In an isolator's drive, a coil spring of 8.2 mm outside and 5.8 mm inside diameter pushes on a crank through this guide, which must keep the spring straight and hand its force, 66 N at most, to a 2.5 mm pin in the crank's 1.9 mm wide slot. Measured from the pin, the crank's end is rounded at 3.25 mm and its shaft begins at 3.6 mm on the other side; the spring's far end rests on a ridge that is 17.6 to 20.3 mm away as the crank turns, and the guide rocks about 23° while sliding through a 1.9 mm slot in the ridge, 5.5 mm long at the crest, 7.2 mm at its foot and 3.2 mm deep, with 10 mm free beyond the crest. It is lowered into that slot at assembly, works 750 times in 15 years inside a sealed outdoor box at −25 to +40 °C, and is needed 100,000 times a year.

Everything this guide does lies in one plane, so a flat plate is enough. It is stamped from 1.5 mm stainless steel 304, which slides in both 1.9 mm slots with 0.2 mm a side and does not rust.

- **Eye.** A 2.6 mm hole turns freely on the 2.5 mm pin. The rounded end reaches 3.25 mm past its centre and clears the shaft by 0.35 mm.
- **Shoulders.** They lie 3.5 mm from the pin, so the spring's end coil stays 0.25 mm off the crank's rounded end at every angle. They are 8.5 mm across, wider than the spring.
- **Tongue.** It is 5.6 mm wide at the shoulders, where its corners just fill the spring's 5.8 mm bore and centre it, and narrows to 5.2 mm so that the coils slide and it passes the ridge's slot: leaning 14° at most, it takes up 5.4 mm of the 5.5 mm at the crest.
- **Length.** The tip is 25.5 mm from the pin. With the ridge 20.3 mm away, 5.2 mm still reaches past the crest, through the whole 3.2 mm slot. The last 5 mm taper, to find the slot at assembly.

CAD program (FreeCAD, mm):

```python
"""Strut."""

import math

import FreeCAD as App
import Part
from FreeCAD import Vector

LINK_T = 1.5
LINK_EYE = 6.5
PIN_HOLE = 2.6
STRUT_SHOULDER, STRUT_L, STRUT_W, TONGUE_W = 3.5, 25.5, 8.8, 5.2
STRUT_SIDE = [(2.5, -LINK_EYE / 2, 3.2), (STRUT_W / 2, STRUT_SHOULDER, 0.5), (TONGUE_W / 2 + 0.2, STRUT_SHOULDER, 0.2),
              (TONGUE_W / 2, STRUT_L - 5, 1), (1.2, STRUT_L, 1)]
STRUT_OUTLINE = STRUT_SIDE + [(-x, y, r) for x, y, r in reversed(STRUT_SIDE)]


def rounded_polygon(outline):
    """Closed wire through (x, y, corner radius) points."""
    points = [Vector(x, y, 0) for x, y, _ in outline]
    arcs = []
    for i, (_, _, r) in enumerate(outline):
        p = points[i]
        a = (points[i - 1] - p).normalize()
        b = (points[(i + 1) % len(points)] - p).normalize()
        half = a.getAngle(b) / 2
        setback = r / math.tan(half)
        middle = p + (a + b).normalize() * (r / math.sin(half) - r)
        arcs.append((p + a * setback, middle, p + b * setback))

    edges = []
    for i, (start, middle, end) in enumerate(arcs):
        edges.append(Part.Arc(start, middle, end).toShape())
        edges.append(Part.LineSegment(end, arcs[(i + 1) % len(arcs)][0]).toShape())
    return Part.Wire(edges)


blank = Part.Face(rounded_polygon(STRUT_OUTLINE)).extrude(Vector(0, 0, LINK_T))
pin_hole = Part.makeCylinder(PIN_HOLE / 2, LINK_T + 2, Vector(0, 0, -1))
strut = blank.cut(pin_hole)

result = strut
Part.show(result)
```
